The front left leg of a 91 kg spraying drone has to be joined to the flat underside of its frame. Take as datum the centre of four M6 screws that come down through the frame at ±15 mm along the arm and ±31 mm across it, and reach 12 mm below the underside. The leg is a tube of 35 mm outside and 32 mm inside; its axis passes through the datum and splays 11° outward, in a direction turned 15° clockwise (seen from above) from the arm. Its top end must sit 25.2 mm down that axis, and it has a cross hole for an M5 bolt 22 mm below that end. A hard landing puts 0.9 kN upward on the foot, 480 mm below the held part of the leg. The drone works in spray and is hosed down; 300 are needed a year.

The foot's 0.9 kN has a part square to the leg of 0.9 x sin 11° = 0.17 kN, so the socket must hold the leg against about 82 N m at its mouth. I grip the tube over 42 mm in a 35.2 mm bore inside a 44 mm barrel, which leaves a 4.4 mm wall. Above it the bore narrows to 31 mm, and the tube's end bears on that shoulder, so the M5 bolt does not carry the landing.

The four frame screws thread straight into a flange of 49 x 82 mm, with no nuts to hold underneath. Its top is faced at the leg's angle and its lower side stays square to the leg, so it is a wedge. At the thinnest screw 8.9 mm of thread remains, about one and a half diameters.

At 300 a year it is milled from a block of 6061-T6, with the top faced and tapped at the leg's angle, and then anodised.

CAD program (CadQuery, mm):

```python
"""Front leg socket."""

import math
import cadquery as cq

CLEAR = {3: 3.4, 4: 4.5, 5: 5.5, 6: 6.6, 8: 9.0}
LEAD_IN = 0.5
FRAME_Z = 570
BEAM_H = 60
BEAM_TOP = BEAM_H / 2
PLATE_T = 3
PLATE_TOP = BEAM_TOP + PLATE_T
SEAT_BOLTS = [(u, w) for u in (-15, 15) for w in (-31, 31)]
SEAT_BOLT_D = 6
AZIMUTH, LEG_TILT, LEG_AZIMUTH, LEG_FLANGE = -32, 11, -47, 13
LEG_D = 35
LEG_LENGTH = 500
LEG_SOCKET_D = 44
LEG_GRIP = 42
LEG_BOLT = 22
LEG_PLAY = 0.1
LEG_FLANGE_X, LEG_FLANGE_W, LEG_FLANGE_R, LEG_CORE_D = (-27, 22), 82, 7, 31  # the four frame screws thread into this flange
FOOT_RISE = 4
LEG_SOCKET_BEVEL, LEG_SOCKET_OVER = 2, 14


def leg_deck():
    """The frame's underside, at the centre of its four screws, seen from the leg socket, whose z runs up the leg."""
    turn = LEG_AZIMUTH - AZIMUTH
    origin = (0, 0, 0)
    return cq.Plane(
        cq.Location(origin, (0, 0, 1), turn)
        * cq.Location(origin, (0, 1, 0), LEG_TILT)
        * cq.Location(origin, (0, 0, 1), -turn)
    )


def leg_seat():
    """How far down its socket the leg begins, so that all four feet meet the floor."""
    return (FRAME_Z - PLATE_TOP - LEG_D / 2) / math.cos(math.radians(LEG_TILT)) - FOOT_RISE - LEG_LENGTH


def leg_socket_blank():
    """Before its top is cut to the lean of the leg."""
    core, bore, seat = LEG_CORE_D / 2, LEG_D / 2 + LEG_PLAY, -leg_seat()
    mouth = seat - LEG_GRIP
    flange = (
        cq.Workplane("XY", origin=(sum(LEG_FLANGE_X) / 2, 0, -LEG_FLANGE))
        .rect(LEG_FLANGE_X[1] - LEG_FLANGE_X[0], LEG_FLANGE_W)
        .extrude(LEG_FLANGE + LEG_SOCKET_OVER)
        .edges("|Z")
        .fillet(LEG_FLANGE_R)
    )
    barrel = (
        cq.Workplane("XY", origin=(0, 0, mouth))
        .circle(LEG_SOCKET_D / 2)
        .extrude(-LEG_FLANGE - mouth)
        .faces("<Z")
        .chamfer(LEG_SOCKET_BEVEL)
    )
    hollow = (
        cq.Workplane("XZ")
        .polyline([
            (0, mouth),
            (bore + LEAD_IN, mouth),
            (bore, mouth + LEAD_IN),
            (bore, seat),
            (core, seat),
            (core, LEG_SOCKET_OVER),
            (0, LEG_SOCKET_OVER),
        ])
        .close()
        .revolve(360, (0, 0, 0), (0, 1, 0))
    )
    return flange.union(barrel).cut(hollow)


deck = leg_deck()

above_deck = cq.Workplane(deck).rect(200, 200).extrude(50)
seat_holes = cq.Workplane(deck).pushPoints(SEAT_BOLTS).circle(SEAT_BOLT_D / 2).extrude(-25)
leg_bolt_hole = (
    cq.Workplane("XZ", origin=(0, 0, -leg_seat() - LEG_BOLT))
    .circle(CLEAR[5] / 2)
    .extrude(LEG_SOCKET_D / 2, both=True)
)

result = leg_socket_blank().cut(above_deck).cut(seat_holes).cut(leg_bolt_hole)
```
